Right fixed panel of a drone's V-tail, standing 43.5° above level. s runs outward from the root, y aft from the root's leading edge, both in the panel's middle plane.

- Area with its flap: at least 0.038 m².
- The flap fills s 0 to 190 behind a hinge line that starts at y 168 and sweeps aft 13.5°. Hinge points 2.5 mm across at s 25, 105 and 175 reach 12 mm ahead of the line.
- A 6 mm carbon tube lies parallel to that line, 22 mm ahead, from s −58 to 130. Inboard of s −35 it is glued into a socket in the fuselage.
- Air load 15 N, about 112 mm out.
- Servo: 28.5 × 13 × 27 mm, output at s 68, y 121, axis along s. Its ears, at s 61 to 63, reach 6 mm further fore and aft. It must be replaceable. Its lead, with a plug under 9 mm across, leaves through the root.
- The root fills a notch in the fuselage's upper corner, up to 34 mm deep, and continues the fuselage's surface.
- 400 a year.

The panel is moulded in solid foam straight over the carbon tube. At 17 mm thick near the root and 4 mm at the tip it is too thin to be worth hollowing, and moulding over the tube saves a glue job. The tube carries the load to its socket: 15 N × 147 mm on 17 mm³ (4 mm bore) is about 130 MPa. More than 2 mm of foam covers it on each side.

The section is symmetric, because the tail must push both ways. The tip lies 264 mm out.

The servo's pocket goes right through, as the case nearly fills the thickness. The servo can then be pushed out for replacement. A 9.5 mm hole runs from the pocket to the flat inner end of the foot and passes the plug.

The foot is part of the moulding and carries the fuselage's outer surface. Its rear face runs parallel to the tube, so the panel slides home along it. Holes for hinges and lead are drilled in a jig, so flaps interchange.

The part in CadQuery (millimetres):

```python
"""Tail right. The left panel is drawn with x along s and mirrored at the end, so in the result s runs toward -x; z points up and inboard, square to the panel."""

import math
import cadquery as cq

X, Z = cq.Vector(1, 0, 0), cq.Vector(0, 0, 1)
SIDES = (1, -1)
GLUE = 0.1  # bond line
DRAFT = math.tan(math.radians(1))
NOSE_Y = -168
TAIL_Y = 726
HALF_WIDTH, BELLY_Z, BACK_Z = 58, 80, 205
HULL = [(NOSE_Y, HALF_WIDTH, BELLY_Z, BACK_Z, 20, 8), (-60, HALF_WIDTH, BELLY_Z, BACK_Z, 18, 8), (20, HALF_WIDTH, BELLY_Z, BACK_Z, 8, 8),
        (120, HALF_WIDTH, BELLY_Z, BACK_Z, 8, 8), (150, HALF_WIDTH, 85, BACK_Z, 8, 8), (270, HALF_WIDTH, 86, 203, 8, 8), (340, 57, 89, 201, 18, 8),
        (450, 55, 96, 199, 20, 8), (577, 52, 107, 196, 20, 8), (TAIL_Y, 46, 129, 190, 16, 8)]
EDGE_T = 3
TAIL_ROOT, DIHEDRAL = (49, 471, 192), 43.5
TAIL = [(-20, -12, 222, 17), (100, 61, 241, 14.5), (222, 136, 260, 11), (240, 153, 263, 9.5), (250, 177, 265, 7.5), (258, 210, 266, 5.5), (264, 246, 266, 4)]
TAIL_FOIL = [(0.75, 0.5), (0.5, 0.88), (0.3, 1), (0.15, 0.88), (0.05, 0.58), (0.012, 0.3)]
FLAP_X, FLAP_Y, SWEEP = (0, 190), 168, 13.5
FLAP_HINGES = (25, 105, 175)
FOOT = [(-5, 7), (14, 14), (48, 29), (94, 34), (126, 32), (280, 32)]  # the seam round the foot: along the chord, and how deep the foot is let into the fuselage
FOOT_FLAT, TAIL_LEAD = -20, (107, 9.5)  # inside the fuselage the foot ends flat, and a hole that passes the lead's three-pole JST PH plug leads from there to the servo
TAIL_SPAR_D, TAIL_SPAR_AHEAD, TAIL_SPAR = 6, 22, (-58, 130)
HINGE_GAP, END_GAP = 1.7, 2
HINGE_D, HINGE_L = 2.5, 12
SERVO_X = (-7, 21.5)
SERVO_H = 27
EAR_REACH = 6
EAR_Z = (-7, -5)
TAIL_SERVO = (68, 121)


def box(xs, ys, zs):
    """A block between two values on each axis."""
    spans = (xs, ys, zs)
    return cq.Workplane("XY").box(*(b - a for a, b in spans)).translate(tuple((a + b) / 2 for a, b in spans))


def rod(at, way, d, length):
    """A cylinder that starts at a point."""
    return cq.Workplane(obj=cq.Solid.makeCylinder(d / 2, length, at, way))


def both(half):
    return -half, half


def row_at(rows, at):
    """The row at a station, on curves that pass through the given rows and never overshoot them."""
    rates = [[(v - u) / (b[0] - a[0]) for u, v in zip(a, b)] for a, b in zip(rows, rows[1:])]
    slopes = [rates[0], *([2 * p * q / (p + q) if p * q > 0 else 0 for p, q in zip(a, b)] for a, b in zip(rates, rates[1:])), rates[-1]]
    k = max(0, min(sum(r[0] <= at for r in rows) - 1, len(rows) - 2))
    h = rows[k + 1][0] - rows[k][0]
    t = (at - rows[k][0]) / h
    return [(1 + 2 * t) * (1 - t) ** 2 * a + t * (1 - t) ** 2 * h * p + t * t * (3 - 2 * t) * b + t * t * (t - 1) * h * q
            for a, b, p, q in zip(rows[k], rows[k + 1], slopes[k], slopes[k + 1])]


def stations(rows, count, crowd=1):
    """Rows at even steps, or crowded toward the last one."""
    return [row_at(rows, rows[-1][0] - (rows[-1][0] - rows[0][0]) * (1 - k / (count - 1)) ** crowd) for k in range(count)]


def hull_section(y, half, low, high, r_high, r_low):
    """A box section with round corners, whose back and belly fall away from the middle by the draft."""
    top, bottom = high - DRAFT * (half - r_high), low + DRAFT * (half - r_low)
    edges, sag = [], 1 - math.sqrt(0.5)
    for s in SIDES:
        p = lambda x, z: cq.Vector(s * x, y, z)
        edges += [cq.Edge.makeLine(p(0, high), p(half - r_high, top)),
                  cq.Edge.makeThreePointArc(p(half - r_high, top), p(half - sag * r_high, top - sag * r_high), p(half, top - r_high)),
                  cq.Edge.makeLine(p(half, top - r_high), p(half, bottom + r_low)),
                  cq.Edge.makeThreePointArc(p(half, bottom + r_low), p(half - sag * r_low, bottom + sag * r_low), p(half - r_low, bottom)),
                  cq.Edge.makeLine(p(half - r_low, bottom), p(0, low))]
    return cq.Wire.assembleEdges(edges)


def tail_section(x, front, back, thick):
    """The tail's symmetric aerofoil."""
    half = [(1, EDGE_T), *((u, h * thick + EDGE_T * (u > 0.3) * (1 - h)) for u, h in TAIL_FOIL)]
    rim = [*half, (0, 0), *((u, -h) for u, h in half[::-1])]
    points = [cq.Vector(x, front + u * (back - front), h / 2) for u, h in rim]
    return cq.Wire.assembleEdges([cq.Edge.makeSpline(points, parameters=[-math.copysign(math.sqrt(u), h) for u, h in rim]),
                                  cq.Edge.makeLine(points[-1], points[0])])


def hull():
    """The fuselage's outer body, from NOSE_Y to TAIL_Y."""
    return cq.Solid.makeLoft([hull_section(*r) for r in stations(HULL, 46)])


def tail_body():
    return cq.Solid.makeLoft([tail_section(*r) for r in stations(TAIL, 18, 2)])


TAIL_PLACE = cq.Location(TAIL_ROOT, (0, 1, 0), -DIHEDRAL)
HINGE_WAY = cq.Vector(1, math.tan(math.radians(SWEEP)), 0)  # the ruddervator's hinge line, for each mm of span
HINGE_AFT = Z.cross(HINGE_WAY).normalized()


def flap_hinge(x, ahead=0):
    """The point of the ruddervator's hinge line at x, in the panel's frame."""
    return cq.Vector(0, FLAP_Y - ahead, 0) + HINGE_WAY * x


def foot_wedge():
    """The notch in the fuselage's corner that the left tail panel stands in; its apex lies in the panel's middle plane."""
    def section(y, depth, reach=500):
        apex = cq.Vector(*(TAIL_PLACE * cq.Location((-depth, y, 0))).toTuple()[0])
        steps = ((0, 0, 0), (reach, 0, -reach * DRAFT), (reach, 0, reach), (0, 0, reach))
        return cq.Wire.makePolygon([apex + cq.Vector(*step) for step in steps], close=True)
    return cq.Solid.makeLoft([section(*r) for r in stations(FOOT, 22)])


def ahead_of_flap():
    """The foot ends on a face that runs with the spar, so that the panel slides into its place."""
    corners = [cq.Vector(-50, -50, 0), cq.Vector(60, -50, 0), *(flap_hinge(x, 2 * HINGE_GAP) for x in (60, -50))]
    return cq.Workplane("XY").polyline(corners).close().extrude(70, both=True)


def surface_zone(span, gap):
    """The ruddervator's room: all that lies behind its hinge line between two places along the span."""
    nose = [(-HINGE_GAP - 40 * DRAFT, -20), (-HINGE_GAP, 0), (-HINGE_GAP - 40 * DRAFT, 20)]
    return (
        cq.Workplane(cq.Plane(origin=flap_hinge(0), xDir=HINGE_AFT, normal=HINGE_WAY))
        .workplane(offset=-100)
        .polyline([*nose, (150, 20), (150, -20)])
        .close()
        .extrude(1000)
        .intersect(box((span[0] - gap, span[1] + gap), (0, 500), both(50)))
    )


TAIL_SPAR_L = round((TAIL_SPAR[1] - TAIL_SPAR[0]) * HINGE_WAY.Length)


def tail_blank():
    """The left panel with its foot, moulded solid between two halves."""
    x, y = TAIL_SERVO
    to_panel = TAIL_PLACE.inverse
    corner = cq.Workplane(obj=hull().moved(to_panel)).intersect(ahead_of_flap())
    behind_foot = (
        cq.Workplane("XY")
        .polyline([*(flap_hinge(s, 2 * HINGE_GAP + 0.5) for s in (-60, -3)), cq.Vector(-3, 300, 0), cq.Vector(-60, 300, 0)])
        .close()
        .extrude(20, both=True)
    )
    return (
        cq.Workplane(obj=tail_body())
        .cut(surface_zone((-60, FLAP_X[1]), END_GAP))
        .cut(behind_foot)
        .union(corner)
        .intersect(cq.Workplane(obj=foot_wedge().moved(to_panel)))
        .cut(box((-60, FOOT_FLAT), (0, 300), both(30)))
        .cut(box((x - SERVO_H - GLUE, x + 1), (y - SERVO_X[1] - GLUE, y - SERVO_X[0] + GLUE), both(30)))
        .cut(box((x + EAR_Z[0] - 0.5, x + EAR_Z[1] + 0.5), (y - SERVO_X[1] - EAR_REACH - 0.5, y - SERVO_X[0] + EAR_REACH + 0.5), both(30)))
        .cut(box((x, x + 15), (y - SERVO_X[1] - 4, y + 11), both(30)))  # the arm swings here
    )


TAIL_LEAD_HOLE = (cq.Vector(FOOT_FLAT, TAIL_LEAD[0], 0), X, TAIL_LEAD[1], TAIL_SERVO[0] - SERVO_H - FOOT_FLAT + 1)

panel = (
    tail_blank()
    .cut(rod(*TAIL_LEAD_HOLE))
    .cut(rod(flap_hinge(TAIL_SPAR[0], TAIL_SPAR_AHEAD), HINGE_WAY, TAIL_SPAR_D, TAIL_SPAR_L))
)
for hinge_x in FLAP_HINGES:
    panel = panel.cut(rod(flap_hinge(hinge_x), HINGE_AFT * -1, HINGE_D + GLUE, HINGE_L + 1))

result = panel.mirror("YZ")
```
